A toy car's front on a toddler's tricycle has a clear headlamp cover at its left corner, purely for looks. Measured from the car's centre plane, the yellow plastic nose, curved to 175 mm radius in plan, has a pocket 1 mm deep that starts 40 mm out, is about 11 mm high there, grows to about 15 mm at 62 mm out, its top edge rising at 15 degrees, and then narrows to a point round the corner; at 60 mm out and about 5 mm above the pocket's lower edge, a 6.7 mm socket runs straight back to a 2 mm thick floor, 11 mm behind the nose's surface, with a 3.2 mm hole. Children will pick at it and drive it into walls, it must not come off or splinter, and 60,000 left-hand ones are needed each year.

It has to be clear and must not shatter, so I mould it in polycarbonate in a polished tool. The pane follows the nose's curve at an even 1.8 mm: 1 mm lies in the pocket and 0.8 mm stands proud, so the edge offers little for a fingernail to lift. It is 0.2 mm smaller than the pocket all round.

Snap hooks could be worked loose. A single 6.4 mm boss on the back reaches down the socket instead, and a 2.9 mm tapping screw comes through the floor from behind, where a child cannot reach it. The boss has a 2.55 mm pilot hole, 9 mm deep, which stops short of the pane. The pocket's outline keeps the lens from turning on its one screw.

Three small raised flutes near the inner end suggest a real headlamp. The gate sits on that end's edge, away from the visible face. Its stub must be trimmed to under 0.2 mm, or it fouls the pocket's wall.

The part in CadQuery (millimetres):

```python
"""Left lens."""

from math import cos, radians, sin, sqrt, tan
import cadquery as cq

CONSOLE = [(-113, 0, 59, 343, 378), (-105, 0.6, 67, 336, 385), (-97, 1, 75, 331, 392), (-90, 1, 79.5, 328, 398), (-79, 0.9, 82, 325, 406),
           (-62, 0.6, 83.5, 322.5, 417), (-40, 0.3, 84.5, 321, 427), (-12, 0.1, 85.5, 320, 433), (35, 0, 87, 319, 438)]
NOSE_X = -97
NOSE_R = 175
WAIST_Z = 365
LAMP, LAMP_TOP, LAMP_RISE = [(-8, 380), (20, 382), (42, 390), (58, 408), (-8, 408)], 391, 15
LAMP_Y = 40
LAMP_SCREW = (60, 387)


def polar(r, angle):
    return r * cos(radians(angle)), r * sin(radians(angle))


def rod(at, way, d, length, draft=0):
    """A round bar or hole from a point; with draft it widens along the way."""
    at, way = cq.Vector(at), cq.Vector(way)
    if draft:
        return cq.Solid.makeCone(d / 2, d / 2 + length * tan(radians(draft)), length, at, way)
    return cq.Solid.makeCylinder(d / 2, length, at, way)


def ring(points):
    return cq.Wire.assembleEdges([cq.Edge.makeSpline(points, periodic=True, parameters=list(range(len(points) + 1)))])


def full(angle, n):
    """A point of a unit outline that is round at n = 2 and squarer above."""
    c, s = polar(1, angle)
    r = (abs(c) ** n + abs(s) ** n) ** (-1 / n)
    return r * c, r * s


def even(grid, count=22):
    """Rows of points at even steps along smooth curves through the given rows: a loft through uneven ones bulges."""
    run = [0]
    for a, b in zip(grid, grid[1:]):
        run.append(run[-1] + sum((q - p).Length for p, q in zip(a, b)))
    curves = [cq.Edge.makeSpline(list(column), parameters=[r / run[-1] for r in run]) for column in zip(*grid)]
    return [[curve.positionAt(k / (count - 1), mode="parameter") for curve in curves] for k in range(count)]


def inset(grid, depth, axis):
    """Rows of points moved into the body by depth; the end rows stay flat across the axis."""
    rows = []
    for i, row in enumerate(grid):
        before, after = grid[max(i - 1, 0)], grid[min(i + 1, len(grid) - 1)]
        normals = [((row[(j + 1) % len(row)] - p).normalized() + (p - row[j - 1]).normalized()).cross(after[j] - before[j]).normalized() for j, p in enumerate(row)]
        if i in (0, len(grid) - 1):
            normals = [(n - axis * n.dot(axis)) * (1 / (1 - n.dot(axis) ** 2)) for n in normals]
        rows.append([p - n * depth for p, n in zip(row, normals)])
    return rows


def nose(depth):
    """All that lies behind the car's front, from that depth."""
    return rod((NOSE_X + NOSE_R, 0, 300), (0, 0, 1), 2 * (NOSE_R - depth), 220)


def nose_x(y, depth=0):
    return NOSE_X + NOSE_R - sqrt((NOSE_R - depth) ** 2 - y * y)


def car_body(depth):
    units = [full(a % 360, 4.5 if a % 360 < 180 else 6) for a in range(-90, 270, 10)]
    grid = []
    for x, sweep_back, half, bottom, top in CONSOLE:
        grid.append([cq.Vector(x + sweep_back * (half * u) ** 2 / (2 * NOSE_R), half * u, WAIST_Z + v * (top - WAIST_Z if v > 0 else WAIST_Z - bottom)) for u, v in units])
    loft = cq.Solid.makeLoft([ring(row) for row in inset(even(grid), depth, cq.Vector(1, 0, 0))])
    return loft.intersect(nose(depth)).Solids()[0]


def lamp():
    """A headlamp's outline, drawn into the corner at 45 degrees."""
    plane = cq.Plane(origin=(nose_x(LAMP_Y) - 8, -LAMP_Y - 8, 0), xDir=(1, -1, 0), normal=(-1, -1, 0))
    inner = cq.Workplane("XZ", origin=(0, -LAMP_Y, 0)).rect(1000, 1000).extrude(-100)
    slope = cq.Plane(origin=(NOSE_X, -LAMP_Y, LAMP_TOP), normal=(tan(radians(1.2)), *polar(1, 90 - LAMP_RISE)))
    above = cq.Workplane(slope).rect(400, 400).extrude(100)
    return cq.Workplane(plane).workplane(offset=15).polyline(LAMP).close().extrude(-55).cut(inner).cut(above)


BOSS_D = 6.4
BOSS_L = 11
LAMP_SEAT = (nose_x(LAMP_SCREW[0]) + BOSS_L, -LAMP_SCREW[0], LAMP_SCREW[1])
FORWARD = (-1, 0, 0)
SUNK = 1
PROUD = 0.8

flutes = (
    cq.Workplane("YZ", origin=(NOSE_X - 5, 0, 0))
    .pushPoints([(-y - 0.8, 386) for y in (43, 47, 51)])
    .rect(1.6, 5)
    .extrude(35)
    .intersect(nose(-0.4 - PROUD))
    .cut(nose(0))
)

sheet = lamp().intersect(car_body(-PROUD)).cut(car_body(SUNK)).union(flutes)

# A pane with a screw boss on its back
result = (
    cq.Workplane(obj=rod(LAMP_SEAT, FORWARD, BOSS_D, 22, 1))
    .intersect(car_body(0))
    .union(sheet)
    .cut(rod(LAMP_SEAT, FORWARD, 2.55, BOSS_L - 2, -0.55))
)
```
